- This piece joins a tubular arm to a friction swivel that aims a sprue gripper by hand.
- Datum: the swivel axis, which crosses the arm's axis at right angles.
- Arm: 14 mm tube, its end bored 10.3 mm, 18 mm deep, with a 0.5 mm chamfer at the mouth. Permanent joint.
- Swivel: clamped between a flat ear, whose face lies 1 mm to one side of the arm's axis, and a 21 mm disc further out on that side. Both have 17.92 mm pilots, 2 mm long on the ear and 2.7 mm on the disc, which must not touch.
- The ear is 22 mm wide and 6.5 mm thick, and swings 90 degrees each way. The head above it begins 11 mm from the swivel axis.
- Clamping force: 3,000 N.
- Load: 20 N sideways, 76 mm beyond the swivel axis.
- Quantity: 1,500 a year.

Two pilots of 2 and 2.7 mm need an eye thicker than 4.7 mm. I make it 5 mm, so they stay 0.3 mm apart and the whole screw force goes into the friction faces. The bore is 18 mm, and the eye is 21 mm across to match the disc and stay 0.5 mm clear of the head.

That leaves only 1.5 mm of ring on each side. With no help from the clamped faces, 20 × 76 / 12.5 mm³ gives about 122 MPa, so I choose 7075 for its margin against knocks.

The flange begins 11.2 mm from the axis, just clear of the ear's 11 mm half-width at full swing. It measures 21 x 16 x 2.5 mm and covers the tube's end. The spigot is 10.32 mm across for a press fit, and 16 mm long so that it does not bottom. That is only 0.02 mm of interference, which ordinary tolerances can use up; the side load's 20 × 76 = 1,520 N·mm could then turn a smooth spigot in the tube. So a straight knurl, 10 mm long and 0.15 mm deep, is rolled on the spigot before it is pressed in. Rolling raises the ridges by about half that depth, some 0.07 mm on each side, so they bite into the bore and key the spigot even where the 0.02 mm is used up.

The spigot is turned and knurled on round bar; eye and flange are then milled from both sides.

The part in FreeCAD (millimetres):

```python
"""Knuckle."""

import FreeCAD as App
import Part
from FreeCAD import Vector

BREAK = 0.3                     # chamfer at mouths and edges
LEAD = 0.5                      # chamfer that leads a fit in
EAR_FRONT = -1
DISC_D = 21
EYE_T = 5
EYE_BORE = 18
FLANGE_W, FLANGE_T = 16, 2.5
FLANGE_TOP = -11.2
FLANGE_BOTTOM = FLANGE_TOP - FLANGE_T
SPIGOT_D, SPIGOT_L, SPIGOT_ROOT = 10.32, 16, 0.5    # pressed into the arm
# a straight knurl, 10 long and 0.15 deep, keys the spigot in the arm; it is rolled but not drawn


def section(points):
    """Half the section of a round piece about z, from (radius, z) points."""
    corners = [Vector(r, 0, z) for r, z in points]
    return Part.Face(Part.makePolygon(corners + corners[:1]))


spigot, end = SPIGOT_D / 2, FLANGE_BOTTOM - SPIGOT_L
knuckle = section([(0, end), (spigot - BREAK, end), (spigot, end + 2 * LEAD), (spigot, FLANGE_BOTTOM), (0, FLANGE_BOTTOM)]).revolve(Vector(0, 0, 0), Vector(0, 0, 1), 360)
flange = Part.makeBox(DISC_D, FLANGE_W, FLANGE_T, Vector(-DISC_D / 2, -FLANGE_W / 2, FLANGE_BOTTOM))
knuckle = knuckle.fuse(flange).removeSplitter()
circles = [e for e in knuckle.Edges if isinstance(e.Curve, Part.Circle)]
root = max(circles, key=lambda e: e.CenterOfMass.z)
knuckle = knuckle.makeFillet(SPIGOT_ROOT, [root])

r = DISC_D / 2
right, left = Vector(r, EAR_FRONT, 0), Vector(-r, EAR_FRONT, 0)
arc = Part.Arc(right, Vector(0, EAR_FRONT, r), left).toShape()
sides = Part.makePolygon([left, Vector(-r, EAR_FRONT, FLANGE_TOP), Vector(r, EAR_FRONT, FLANGE_TOP), right])
ear = Part.Face(Part.Wire([arc] + sides.Edges)).extrude(Vector(0, -EYE_T, 0))
ear = ear.cut(Part.makeCylinder(EYE_BORE / 2, EYE_T + 2, Vector(0, EAR_FRONT + 1, 0), Vector(0, -1, 0)))
knuckle = knuckle.fuse(ear).removeSplitter()
mouths = [e for e in knuckle.Edges if isinstance(e.Curve, Part.Circle) and abs(e.Curve.Radius - EYE_BORE / 2) < 1e-6]
knuckle = knuckle.makeChamfer(BREAK, mouths)

result = knuckle
Part.show(result)
```
